Cooling air enters a generator through windows in its side, 340 wide and 336 high with corners of radius 50. This part covers one of them. It lets in about 0.2 m³/s, at no more than 6 m/s through its openings, and keeps fingers out to IP2X, which means no opening passes a 12.5 mm ball. M8 nuts sit behind the wall, measured from the window's middle at 0 and 160 to each side, 178 above and below. The neighbouring cover is 400 wide and centred 415 to the side. It comes off with a spanner for service, and hands and knees will knock against it. 80 a year.

The openings decide this part: at least 0.2 / 6 = 0.033 m², none wider than 12.5.

It is a flat S235 sheet, 400 × 380 and 2 thick, with six 9 mm holes for the M8 bolts. It laps the window all round and leaves 15 to its neighbour. At 80 a year the laser cuts any pattern without a tool.

Forty-eight rays, 108 long, widen from 4.4 at the inside to 10 at the outside. The taper is needed: at their inner ends the rays are only 7.6 apart, so parallel slots of 10 would run into each other, while these leave bars of 3.2. Twelve short slots fill the middle and five in each corner use what the circle leaves. Together they open 0.044 m², so the air enters at 4.6 m/s. The widest slot is 10, which keeps the ball out.

The laser leaves every edge sharp enough to cut a hand that knocks against the sheet or lifts it off. So before the sheet is painted, a brushing machine deburrs its outline and slots and rounds their edges by about 0.3 on both faces, which leaves the narrowest bars 2.6 of flat. The model draws these edges square, and a note in it asks for the rounding.

The model, in CadQuery:

```python
"""Grille."""

import cadquery as cq

GRILLE = (400, 380)
GRILLE_T = 2  # outline and slots are deburred and rounded by 0.3 on both faces before painting
GRILLE_SCREWS = [(x, y) for x in (-160, 0, 160) for y in (-178, 178)]
CLEARANCE = {4: 4.3, 5: 5.5, 6: 6.6, 8: 9, 10: 11, 12: 13.5, 16: 17.5, 20: 22}

slot = cq.Sketch().polygon([(-54, -2.2), (54, -5), (54, 5), (-54, 2.2), (-54, -2.2)])

grille = (
    cq.Workplane("XY")
    .rect(*GRILLE)
    .extrude(GRILLE_T)
    .edges("|Z")
    .fillet(8)
    .polarArray(112, 0, 360, 48)
    .placeSketch(slot)
    .cutBlind(GRILLE_T)
    .polarArray(32, 0, 360, 12)
    .rect(20, 6)
    .cutBlind(GRILLE_T)
)
for corner in range(45, 360, 90):
    grille = (
        grille.polarArray(192, corner - 10, 5, 5, fill=False)
        .rect(28, 9)
        .cutBlind(GRILLE_T)
    )
grille = grille.pushPoints(GRILLE_SCREWS).circle(CLEARANCE[8] / 2).cutBlind(GRILLE_T)

result = grille
```
